Five times a year, a clear display figure needs the end wall of its hollow tail, through which its only cable comes in. The wall stands on the tail's floor and rises 21 mm to the tail's top; the tail's sides are 22 mm apart and have rebates 1.5 mm deep and 2.1 mm wide for its edges. Measured from its lower edge, the cable's centre is at 8.5 mm, midway across. The cable is 7 mm thick in its guard, and arrives with a plug of 11.9 by 5 mm already fitted. Just above the guard, a strain-relief plate 4 mm thick is to be fixed into this wall by a tongue 7 mm wide, and passes on any pull or push on the cable.

The made-up plug sets the opening, since it is wider than the cable. A slot of 12.6 by 7.4 mm passes the 11.9 mm plug with 0.35 mm at each side, and fits closely over the height of the 7 mm guard. Its corners have a 1.5 mm radius.

The strain-relief plate's tongue needs a mortise 7.2 mm wide. It opens into the top of the slot, so that the plate lies right on the guard, and 5 mm of wall remains above it.

The blank is 21 by 25 mm, which fills both rebates, in 2 mm clear acrylic to suit their width. Everything is a through cut, so laser cutting finishes the part in one step, ready to be annealed and cemented.

The model, in CadQuery:

```python
"""Tail end."""

import cadquery as cq

WALL = 2
BLOCK = 4
INSIDE = 22
REBATE, SEAT_PLAY = 1.5, 0.1  # every strip stands in a rebate of both sides
STRIP_W = INSIDE + 2 * REBATE
TORSO_BOTTOM = 69
STUB = 23  # length and height of snout and tail
TETHER_Z = 79.5
TETHER_SLOT = (7.4, 12.6, 1.5)  # high, wide and corner radius: the tether's plug passes it
SLEEVE_D = 7
FROM_END = (False, True, False)


def strip(length, width=STRIP_W, thickness=WALL):
    """A plain piece of sheet, from x = 0 on."""
    return cq.Workplane("XY").box(length, width, thickness, centered=FROM_END)


high, wide, corner = TETHER_SLOT
opening = (
    cq.Workplane("XY")
    .rect(high, wide)
    .extrude(WALL)
    .edges("|Z")
    .fillet(corner)
    .union(strip(SLEEVE_D / 2 + BLOCK, SLEEVE_D + 2 * SEAT_PLAY))  # mortise for the tie anchor
)

end = strip(STUB - WALL).cut(opening.translate((TETHER_Z - TORSO_BOTTOM - WALL, 0, 0)))

result = end
```
